- Still axle at the idle end of a belt-driven linear module. It carries the idler pulley and is shifted to tension the belt.
- It lies across the stroke. Distances are from its mid-length, to each side.
- Two 6202 ball bearings (bore 15 mm, width 11 mm, inner ring 21.4 mm outside) start at 21 mm. The axle keeps their inner rings apart.
- Two mounts start at 40 mm. Each has a blind slot along the stroke, 12.1 mm high, 30 mm long and 18 mm deep. The slot floors centre the axle.
- Two M6 screws at 51 mm run along the stroke. Their heads rest on the mounts, and they draw the axle outwards by up to 4 mm.
- The belt pulls with up to 5,800 N (estimated, when hot), always towards the module's middle.
- Indoors, 5 to 50 °C, light dust. 1,500 a year.

The axle must hold two bearings against 5,800 N and let two screws pull it along its slots.

Each bearing passes 2,900 N to a screw 24.5 mm further out. At the collar's shoulder the 15 mm section sees 2,900 × 24.5 / 331 mm³ = 215 MPa, before any notch effect. C45 yields above 300 MPa. I turn it from 19 mm bar, which gives the collar its diameter. The collar is 42 mm long and sets the bearings' spacing. At 19 mm it stays below the inner rings' 21.4 mm, clear of the shields.

The pull never changes direction and the inner rings stand still, so they can slide onto the ground seats.

Flats 12 mm apart fit the slots with 0.1 mm of play and keep the M6 cross threads in line with their screws. These run parallel to the flats, through the full 15 mm. The length of 115.6 mm leaves 0.4 mm between the slot floors.

The model, in OpenSCAD:

```openscad
// Idler axle.

$fn = 96;

eps = 0.01;

CHAMFER = 0.5;
IDLER_BEARING = [15, 21.4, 35, 11];  // 6202-2Z: bore, inner ring, outside, width; C3 clearance, as the outer ring sits tight in the pulley
IDLER_BEARING_Y = 21;
AXLE_D = IDLER_BEARING[0];
AXLE_FLATS = 12;  // the flats keep its threads in line with the screws
FLAT_R = 5;
COLLAR_D = 19;
MOUNT_Y = 40;
MOUNT_W = 28;
TAKE_UP_DEPTH = 18;
AXLE_L = 2 * (MOUNT_Y + TAKE_UP_DEPTH) - 0.4;  // the slots' floors centre the idler
FLAT_Y = MOUNT_Y - FLAT_R;
TENSION_Y = 51;
TENSION_D = 6;

module rounded_rectangle(w, h, r) {
    offset(r = r)
        square([w - 2 * r, h - 2 * r], center = true);
}

module chamfered_rod(d, l, c) {
    hull() {
        cylinder(d = d, h = l - 2 * c, center = true);
        cylinder(d = d - 2 * c, h = l, center = true);
    }
}

module axle() {
    difference() {
        union() {
            chamfered_rod(AXLE_D, AXLE_L, CHAMFER);
            cylinder(d = COLLAR_D, h = 2 * IDLER_BEARING_Y, center = true);
        }

        rotate([90, 0, 90]) {
            linear_extrude(2 * AXLE_D, center = true)
                for (x = [-1, 1], y = [-1, 1])
                    translate([x * (AXLE_FLATS + AXLE_D) / 2, y * (FLAT_Y + MOUNT_W / 2)])
                        rounded_rectangle(AXLE_D, MOUNT_W, FLAT_R);

            for (side = [-1, 1])
                translate([0, side * TENSION_Y, 0])
                    cylinder(d = TENSION_D, h = AXLE_D + 2 * eps, center = true);
        }
    }
}

axle();
```
